Tyre for a toy cart used on classroom tables, 80,000 a year.

Datum is the wheel's mid-plane and axis. The hard plastic rim is 37.4 mm across and runs 4.5 mm to either side, where its shoulder starts to curve inward. It comes in two halves, pressed together after the tyre is laid on the first. Between them, at the mid-plane, is a slot 3 mm wide and open at least 1.5 mm deep.

The axle is held 21.5 mm above the table. The nearest fixed part is 7.5 mm from the mid-plane.

The tyre carries about 1 N while rolling and 15 N when a child leans on the cart, or 30 N on an uneven table. Children will try to peel it off, and must not succeed.

Natural rubber grips a table and stretches over the rim. The bore is moulded at 36.6 mm, so the tyre goes on with 2 percent of stretch and stays tight.

Stretch alone would not stop small fingers. An inner rib 3 mm wide sits in the slot and keeps the tyre from creeping sideways, but nothing traps it: it reaches only 1.1 mm in, between straight walls. It comes out once it is stretched from 34.4 to 37.4 mm across, or 9 percent. With rubber of about 2.5 MPa and a section of 26 mm², that takes a tension of only about 6 N, so children could peel off a tyre held by its rib alone. It is therefore glued to both halves of the rim, all the way round on the 3 mm at either side of the slot. The tyre is first wiped with isopropanol, as traces of mould release would spoil the bond. Once the halves are pressed together, each edge of the tyre is lifted in turn and thin cyanoacrylate is run in under it, as on the wheels of model racing cars. Fingers that pinch 10 mm of the tyre and pull straight outward then pull on 60 mm² of glue. Even at 2 MPa, a low figure for rubber on ABS, that takes 120 N, more than a child can pull in a pinch. A nail under one edge is worse, as it loads only a narrow line of glue at a time: if 10 mm by 1 mm carries the pull, 2 MPa gives way at 20 N, which a child can reach. So it is not yet shown that the glue withstands peeling. Before the tyre goes into production, glued ones must be peeled from the edge with pliers, and the rubber must tear before the glue lets go.

The outside must be 43 mm on the rim, as the axle height asks, and the width is 9 mm, the full straight part of the rim. A tread moulded at that size would grow to about 43.7 mm on the rim and hold the axle 0.35 mm too high, so the tread is moulded at 42.3 mm and grows to 43 mm. The tread is 6.4 mm wide, with 76 cross grooves 0.4 mm deep. The shoulders drop 0.5 mm, just below the grooves, and curve down to the rim.

The tyre is compression moulded from a weighed ring of rubber. The section is the same on both sides of the mid-plane, so the mould parts there, through tread and rib, and the tyre can be fitted either way round.

The model, in CadQuery:

```python
"""Tyre. About z, as moulded, before it is stretched over the hub and glued to it."""

import cadquery as cq

LEAD_IN = 0.3
TYRE_D, TYRE_W = 42.3, 9         # the tread grows to 43 on the rim
TREAD_RIBS, TREAD_W, TREAD_DEPTH = 76, 6.4, 0.4
SHOULDER_DROP, TREAD_BEVEL = 0.5, 0.2   # the smooth shoulders lie below the grooves
TYRE_STRETCH = 0.8               # on the diameter
BEAD_W, BEAD_H = 3, 1.5          # the tyre's inner rib; its height counts from the rim's surface, so it stands 1.1 from the moulded bore
HUB_D = 37.4

# radii as moulded
bore, crown, bead = (HUB_D - TYRE_STRETCH) / 2, TYRE_D / 2, HUB_D / 2 - BEAD_H
shoulder = (crown - SHOULDER_DROP, TREAD_W / 2 + TREAD_BEVEL)
wall = (HUB_D / 2 + LEAD_IN, TYRE_W / 2)

tyre = (
    cq.Workplane("XZ")
    .moveTo(bore + LEAD_IN, TYRE_W / 2)
    .lineTo(*wall)
    .tangentArcPoint(shoulder, relative=False)
    .lineTo(crown, TREAD_W / 2)
    .lineTo(crown, 0)
    .lineTo(bead, 0)
    .lineTo(bead, BEAD_W / 2)
    .lineTo(bore, BEAD_W / 2)
    .lineTo(bore, TYRE_W / 2 - LEAD_IN)
    .close()
    .revolve(360, (0, 0, 0), (0, 1, 0))
    .mirror("XY", union=True)
)
grooves = (
    cq.Workplane("XY")
    .workplane(offset=-TYRE_W / 2)
    .polarArray(crown, 180 / TREAD_RIBS, 360, TREAD_RIBS)
    .circle(TREAD_DEPTH)
    .extrude(TYRE_W)
)

result = tyre.cut(grooves)
```
